- Takes the pull of a hand starter's pawls and turns the engine's crankshaft.
- Datum: the flywheel nose on which it stands, 38 across; x points outward along the shaft.
- An M14 thread passes through its middle; a nut with a 29.9 flange clamps it.
- Three fan pegs, 5.8 across on a 50 circle, stand up through its foot.
- Two opposite pawls, 4.8 thick, swing out between x = 41 and x = 45.8 and must catch within a quarter turn.
- A guide disc 60 across turns inside at x = 39. The starter's reel begins at x = 53, with a hub 56.6 across that reaches in to x = 49.
- Fan blades turn with it outside a radius of 50.
- Torque: 10 N m, from 200 N on the rope.
- Dusty air; 30,000 a year.

A deep cup with a flat floor is a drawn part: DC01 1.9 thick, drawn twice, trimmed and plated. Turning it from bar would waste most of the metal.

The outside is 66 and the inside 62.2, which leaves 1.1 all round the guide disc. The wall ends at x = 51, 2 short of the reel, so a full rim of metal stays beyond the windows.

Four windows, 8 along the axis and 22 round the wall, are centred on the pawls' plane at x = 43.4. The pawls have 1.6 to spare on each side. Four windows for two opposite pawls mean that both catch together within 90 degrees.

At the wall's inside 10 N m is about 320 N, or 160 N a pawl. On an edge of 1.9 × 4.8 that is 18 MPa, so plain soft steel is enough.

The floor has a 14.4 hole for the thread and three of 6 for the pegs.

The part in CadQuery (millimetres):

```python
"""Starter cup. The flywheel nose, the brief's x = 0, is at x = 93 here."""

import cadquery as cq

GA14 = 1.9
SHAFT_THREAD = 14
CUP_X = 93
PEG_PCD = 50
PAWL_X = 134
PAWL_T = 4.8

STARTER_CUP_R, STARTER_CUP_END = 33, PAWL_X + 10
BORE_R = SHAFT_THREAD / 2 + 0.2
BEND_R = 3  # inside the bend

cup = (
    cq.Workplane("XY")
    .moveTo(CUP_X, BORE_R)
    .lineTo(CUP_X, STARTER_CUP_R - GA14 - BEND_R)
    .tangentArcPoint((CUP_X + GA14 + BEND_R, STARTER_CUP_R), relative=False)
    .lineTo(STARTER_CUP_END, STARTER_CUP_R)
    .lineTo(STARTER_CUP_END, STARTER_CUP_R - GA14)
    .lineTo(CUP_X + GA14 + BEND_R, STARTER_CUP_R - GA14)
    .tangentArcPoint((CUP_X + GA14, STARTER_CUP_R - GA14 - BEND_R), relative=False)
    .lineTo(CUP_X + GA14, BORE_R)
    .close()
    .revolve(360, (0, 0, 0), (1, 0, 0))
)

fan_pegs = (
    cq.Workplane("YZ", origin=(CUP_X, 0, 0))
    .polarArray(PEG_PCD / 2, 0, 360, 3)
    .circle(6 / 2)
    .extrude(GA14)
)

# each cutter passes through both sides of the cup
cup_windows = (
    cq.Workplane("XY", origin=(PAWL_X + PAWL_T / 2, 0, 0))
    .box(8, 80, 22)
    .edges("|Y")
    .fillet(2)
)

result = (
    cup.cut(fan_pegs)
    .cut(cup_windows)  # the pawls catch here
    .cut(cup_windows.rotate((0, 0, 0), (1, 0, 0), 90))
)
```
